This is the body of a refuelling adapter, fixed to an aircraft's fuel manifold. Heights are from the manifold's face, plus inboard.

- Manifold: six M5 screws on 104.8 mm; bore 89 mm; an 88.57 × 2.62 mm O-ring seals the faces.
- Nozzle: throat 63.5 mm; sealing face at −9; recess 76.2 mm and rim 88.6 mm, both ending at −28; three lugs 12.7 wide, 100.5 mm over tips, lands at −21; three index slots midway, 6.35 wide, up to −20.5.
- Valve disc, 73.2 mm across: lands at −6.5.
- Valve guide: three feet, 37.6 to 41.5 mm from the axis and reaching down to 0, each pull inboard at +3.3 with 120 N. Their 7.2 mm notches lock by a push of at least 1.5 mm and a 20° twist.
- Tether hook: 1.6 mm wire, 59.4 mm from the axis.
- Loads: 2,000 N on one lug; 760 kPa proof.
- Fuel, rain, −54 to +71 °C.
- 2,000 a year; no hardening furnace in house.

Lugs, neck and screw ears share one load path, so they are one investment casting in 17-4 PH stainless, solution treated and aged at the foundry. Fitting faces are cut afterwards.

The recess leaves a neck wall of 1.8 mm, so a sloping gusset backs each lug. Bending at a lug's root, on its 6.5 mm land alone, is 2,000 × 3 / 53 = 113 MPa.

The ring is 6.35 mm thick with six ears. An 88.9 mm spigot centres it. The O-ring groove is 2 mm deep for 24 percent squeeze and 3.8 wide to allow swelling; 1.5 mm of face remains before the screw holes.

Three tabs overhang the chamber by 4.6 mm to hold the guide's feet. Below them the chamber narrows in a cone, which gives the feet room to be pushed down. The tabs' inner top edges slope at 20 degrees to the axis, so the returning disc slides off them.

A block on one ear takes the hook in a 3.2 mm cross hole.

The part in build123d (millimetres):

```python
"""Flange."""

from math import atan2, cos, degrees, hypot, radians, sin, tan
from build123d import *

RING_R, RING_T = 50.3, 6.35
BOLT_R, BOLT_D, EAR_R, EAR_FLANK = 52.4, 5.3, 6.35, 30  # six No. 10 or M5 screws on 4.125 inch
EAR_BLEND, EAR_BLEND_AT_LUG, RING_EDGE = 2.4, 6.35, 0.6
BLOCK_R, BLOCK_W, BLOCK_HOLE_R, BLOCK_HOLE_D = 65.8, 9.5, 59.4, 3.2
RELIEF_R, RELIEF_T, RELIEF_W, RELIEF_FLARE, RELIEF_RAMP = 42, 4.8, 12, 62, 65  # the ring is thinner over each lug
SPIGOT_R, SPIGOT_H, SPIGOT_LEAD = 44.45, 1.5, 0.8
GROOVE_R, GROOVE_DEPTH = 48.25, 2  # DIN 3771-5 face groove, 3.8 wide: the O-ring is squeezed and has room to swell in fuel
CHAMBER_R, CHAMBER_Z = 42.1, -2.2
TAB_R, TAB_W, TAB_Z, TAB_TOP = 37.5, 6.6, 3.3, 6.7
LEAD, TAB_LEAD = 20, 2.4  # the returning poppet slides off tabs, toes and pads at this angle; longer than a plain chamfer
PEDESTAL_W, PEDESTAL_RAMP, PAD_ANGLE, PAD_FADE = 9.4, 5, 5, 16
PAD_Z = -3.2  # 0.5 under the guide's feet while they are pushed home and twisted
SEAT_R, SEAT_Z, SEAT_STEP, SEAT_EDGE = 37.2, -6.5, 0.6, 0.3
THROAT_R, NOSE_R, FACE_Z = 31.75, 38.1, -9  # MS24484 throat, nose recess and sealing face
NECK_R, NECK_BLEND, NECK_ROOT, MOUTH_CHAMFER = 39.9, 2, 1.5, 0.8
RIM_R, RIM_Z, END_Z, RIM_EDGE = 44.3, -25.6, -28, 0.8  # MS24484 rim
LUG_W, LUG_Z, LUG_LAND, LUG_RAMP = 12.7, -21, 6.5, 25  # lugs for the MS24484 bayonet, at nominal sizes
LUG_R, LUG_CAST, LUG_EDGE = 50.25, 50.8, 0.8  # their turned and their cast tips
FLANK_STOCK, FLANK_FROM, FLANK_TO, FLANK_ROUND = 0.4, 45.2, 50.4, 1.5  # their flanks are milled, with a radius at the rim and the tip
SLOT_W, SLOT_Z, SLOT_CORNER = 6.35, -20.5, 0.5  # MS24484 index slots
BOSS_W, BOSS_Z, LEDGE_W, LEDGE_Z = 12.7, -17.7, 14.5, -20
BOSS_CORNER, BOSS_BLEND = 1.5, 2.4
GUSSET_R, GUSSET_W, GUSSET_TOP_W, GUSSET_FLANK = 42, 10, 13, 63
LEG_R = 41.55
THIRDS, ON_BASE = (0, 120, 240), (Align.CENTER, Align.CENTER, Align.MIN)


def radius_of(shape):
    return hypot(shape.center().X, shape.center().Y)


def on_round(edges, radius):
    """The edges that lie wholly on a cylinder about z."""
    return edges.filter_by(lambda e: all(abs(hypot((e @ t).X, (e @ t).Y) - radius) < 0.01 for t in (0, 0.3, 1)))


def on_level(shapes, axis, height):
    return shapes.filter_by_position(axis, height - 0.01, height + 0.01)


def ring_outline():
    """The ring with its six ears and the hook's block."""
    flank, reach = radians(EAR_FLANK), 2 * EAR_R
    tangent = Vector(BOLT_R + EAR_R * sin(flank), EAR_R * cos(flank))
    root = tangent + Vector(-cos(flank), sin(flank)) * reach
    with BuildSketch() as outline:
        Circle(RING_R)
        with PolarLocations(0, 6, 30):
            Polygon((root.X, -root.Y), (tangent.X, -tangent.Y), tangent, root, align=None)
        with PolarLocations(BOLT_R, 6, 30):
            Circle(EAR_R)
        Rectangle(BLOCK_W, BLOCK_R, align=(Align.CENTER, Align.MAX))
        for blend, low, high in ((EAR_BLEND_AT_LUG, 10, 30), (EAR_BLEND, 30, 50)):  # degrees from the nearest lug
            roots = outline.vertices().filter_by(lambda v: abs(radius_of(v) - RING_R) < 0.01)
            fillet(roots.filter_by(lambda v: low < abs((degrees(atan2(v.Y, v.X)) + 60) % 120 - 60) < high), blend)
    return outline.sketch


def neck_blank():
    """The neck with its rim, which rises over each slot and behind each lug."""
    with BuildPart() as neck:
        for start, width, top in ((60, BOSS_W, BOSS_Z), (0, LEDGE_W, LEDGE_Z)):
            with BuildSketch(*[Plane.YZ.rotated((0, 0, start + a)).offset(THROAT_R) for a in THIRDS]) as boss:
                with Locations((0, END_Z)):
                    Rectangle(width, top - END_Z, align=(Align.CENTER, Align.MIN))
                    Rectangle(2 * width, RIM_Z - END_Z, align=(Align.CENTER, Align.MIN))
                fillet(boss.vertices().group_by(Axis.Y)[2], BOSS_CORNER)
                fillet(boss.vertices().group_by(Axis.Y)[1].sort_by(Axis.X)[1:3], BOSS_BLEND)
            extrude(amount=RIM_R - THROAT_R)
        with Locations((0, 0, END_Z)):
            Cylinder(RIM_R, -END_Z, align=ON_BASE, mode=Mode.INTERSECT)
            Cylinder(RIM_R, RIM_Z - END_Z, align=ON_BASE)
            Cylinder(NECK_R, -END_Z, align=ON_BASE)
        fillet(on_round(neck.edges(), NECK_R).filter_by_position(Axis.Z, RIM_Z - 0.1, BOSS_Z + 0.1), NECK_BLEND)
        fillet(on_round(neck.edges(), RIM_R).filter_by(lambda e: e.bounding_box().min.Z > RIM_Z - 0.1), RIM_EDGE)
    return neck.part


def gusset_blank():
    """The sloping gusset that ties a lug to the neck."""
    back, foot, ledge = NOSE_R - 2, RIM_R - RIM_EDGE, LEDGE_Z - 0.1
    with BuildPart() as gusset:
        for z, width in ((RIM_Z, GUSSET_W), (-RELIEF_T, GUSSET_TOP_W)):
            with BuildSketch(Plane.XY.offset(z)):
                with Locations(((back + foot) / 2, 0)):
                    Trapezoid(width + foot - back, foot - back, GUSSET_FLANK, rotation=-90)
        loft()
        with BuildSketch(Plane.XZ) as side:
            Polygon((back, RIM_Z), (RIM_R, RIM_Z), (RIM_R, ledge), (GUSSET_R, ledge), (NECK_R - 0.5, -RELIEF_T), (back, -RELIEF_T), align=None)
            fillet(side.vertices().group_by(Axis.Y)[1].sort_by(Axis.X)[0], NECK_BLEND)
        extrude(amount=GUSSET_TOP_W, both=True, mode=Mode.INTERSECT)
        flanks = gusset.faces().sort_by(Axis.Y)
        fillet([e for f in (flanks[0], flanks[-1]) for e in f.edges() if e.center().X > NECK_R and e.center().Z > ledge], BOSS_CORNER)
    return gusset.part


def lug_blank():
    """A bayonet lug with its ramp and land, as wide as it is cast."""
    half, knee, gusset = LUG_W / 2 + FLANK_STOCK, LUG_W / 2 - LUG_LAND, gusset_blank()
    with BuildPart() as lug:
        with BuildSketch(Plane.YZ.offset(NECK_R)):
            Polygon((-half, END_Z), (half, END_Z), (half, LUG_Z), (knee, LUG_Z), (-half, LUG_Z - (half + knee) * tan(radians(LUG_RAMP))), align=None)
        extrude(amount=LUG_CAST - NECK_R)
        fillet(lug.edges().group_by(Axis.X)[-1], LUG_EDGE)
        add(gusset)
    return lug.part


def tab_blank():
    """A tab on its pedestal, and the pad below it, whose sides fade into the chamber's cone."""
    outer, root, lean = SPIGOT_R - SPIGOT_LEAD, SEAT_Z + SEAT_STEP, tan(radians(LEAD))
    crest, sunk = (TAB_R, PAD_Z), ((TAB_R + LEG_R) / 2, (root + PAD_Z) / 2)
    with BuildPart() as tab:
        with BuildSketch(Plane.YZ.offset(TAB_R)):
            with Locations((0, (SPIGOT_H + TAB_Z) / 2)):
                Trapezoid(PEDESTAL_W + 2 * PEDESTAL_RAMP, TAB_Z - SPIGOT_H, degrees(atan2(TAB_Z - SPIGOT_H, PEDESTAL_RAMP)))
        extrude(amount=SPIGOT_R - TAB_R)
        Cylinder(CHAMBER_R, 2 * TAB_TOP, mode=Mode.SUBTRACT)
        with BuildSketch(Plane.XZ):
            Polygon((TAB_R, TAB_Z), (SPIGOT_R, TAB_Z), (SPIGOT_R, TAB_TOP), (TAB_R + TAB_LEAD * lean, TAB_TOP),
                    (TAB_R, TAB_TOP - TAB_LEAD), align=None)
        extrude(amount=TAB_W / 2, both=True)
        Cylinder(outer, 3 * TAB_TOP, mode=Mode.INTERSECT)
        for angle, corner in ((-PAD_FADE, sunk), (-PAD_ANGLE, crest), (PAD_ANGLE, crest), (PAD_FADE, sunk)):
            with BuildSketch(Plane.XZ.rotated((0, 0, angle))):
                Polygon((TAB_R, root), (LEG_R, root), (LEG_R, PAD_Z), corner, align=None)
        loft(ruled=True)
        with Locations((0, 0, root)):
            Cone(SEAT_R, SEAT_R - root * lean, -root, align=ON_BASE, mode=Mode.SUBTRACT)
    return tab.part


def flange_blank():
    """The flange's outside, before it is hollowed."""
    neck, lug, outline = neck_blank(), lug_blank(), ring_outline()
    with BuildPart() as flange:
        extrude(outline, amount=-RING_T)
        fillet(flange.edges().group_by(Axis.Z)[0], RING_EDGE)
        with BuildSketch(Plane.XY.offset(-RING_T)), PolarLocations(RELIEF_R, 3):
            reach = 2 * EAR_R
            wide = RELIEF_W / 2 + reach * tan(radians(RELIEF_FLARE))
            Polygon((0, -RELIEF_W / 2), (reach, -wide), (reach, wide), (0, RELIEF_W / 2), align=None)
        extrude(amount=RING_T - RELIEF_T, taper=RELIEF_RAMP, mode=Mode.SUBTRACT)
        add(neck)
        fillet(on_level(on_round(flange.edges(), NECK_R), Axis.Z, -RING_T), NECK_ROOT)
        with PolarLocations(0, 3):
            add(lug)
        fillet(on_round(flange.edges(), NECK_R).filter_by(lambda e: e.bounding_box().size.Z > RING_T), NECK_ROOT)  # beside the gussets
        with BuildSketch(Plane.XZ):  # spigot
            Polygon((0, 0), (SPIGOT_R, 0), (SPIGOT_R, SPIGOT_H - SPIGOT_LEAD), (SPIGOT_R - SPIGOT_LEAD, SPIGOT_H), (0, SPIGOT_H), align=None)
        revolve()
    return flange.part


blank, tab = flange_blank(), tab_blank()
with BuildPart() as flange:
    add(blank)
    with BuildSketch(Plane.XZ):  # chamber, seat, throat and nose recess; O-ring groove; tips of the lugs
        Polygon((0, END_Z), (NOSE_R + MOUTH_CHAMFER, END_Z), (NOSE_R, END_Z + MOUTH_CHAMFER), (NOSE_R, FACE_Z), (THROAT_R, FACE_Z),
                (THROAT_R, SEAT_Z - SEAT_EDGE), (THROAT_R + SEAT_EDGE, SEAT_Z), (SEAT_R, SEAT_Z), (SEAT_R, SEAT_Z + SEAT_STEP),
                (CHAMBER_R, CHAMBER_Z), (CHAMBER_R, SPIGOT_H), (0, SPIGOT_H), align=None)
        with Locations((SPIGOT_R, 0)):
            Rectangle(GROOVE_R - SPIGOT_R, GROOVE_DEPTH, align=(Align.MIN, Align.MAX))
        Polygon((LUG_R - LUG_EDGE, END_Z), (BOLT_R, END_Z), (BOLT_R, LUG_Z), (LUG_R - LUG_EDGE, LUG_Z), (LUG_R, LUG_Z - LUG_EDGE),
                (LUG_R, END_Z + LUG_EDGE), align=None)
    revolve(mode=Mode.SUBTRACT)
    with PolarLocations(0, 3):
        add(tab)
    with BuildSketch(Plane.XY.offset(END_Z)):  # flanks and corners of the lugs
        with PolarLocations(FLANK_FROM - FLANK_ROUND, 3), GridLocations(0, LUG_W + 2 * FLANK_ROUND, 1, 2):
            SlotOverall(LUG_W, 2 * FLANK_ROUND, align=(Align.MIN, Align.CENTER))
        with PolarLocations(FLANK_TO, 3):
            Rectangle(2 * FLANK_ROUND, LUG_W + FLANK_ROUND)
            RectangleRounded(LUG_W, LUG_W, FLANK_ROUND, align=(Align.MAX, Align.CENTER), mode=Mode.SUBTRACT)
    extrude(amount=LEDGE_Z - END_Z, mode=Mode.SUBTRACT)
    with BuildSketch(*[Plane.YZ.rotated((0, 0, 60 + a)).offset(THROAT_R) for a in THIRDS]), Locations((0, END_Z)):
        RectangleRounded(SLOT_W, 2 * (SLOT_Z - END_Z), SLOT_CORNER)  # index slots
    extrude(amount=LUG_R - THROAT_R, mode=Mode.SUBTRACT)
    with PolarLocations(BOLT_R, 6, 30):
        Cylinder(BOLT_D / 2, 2 * RING_T + 1, mode=Mode.SUBTRACT)
    with Locations((0, -BLOCK_HOLE_R, -RING_T / 2)):
        Cylinder(BLOCK_HOLE_D / 2, BLOCK_W + 1, rotation=(0, 90, 0), mode=Mode.SUBTRACT)

result = flange.part
```
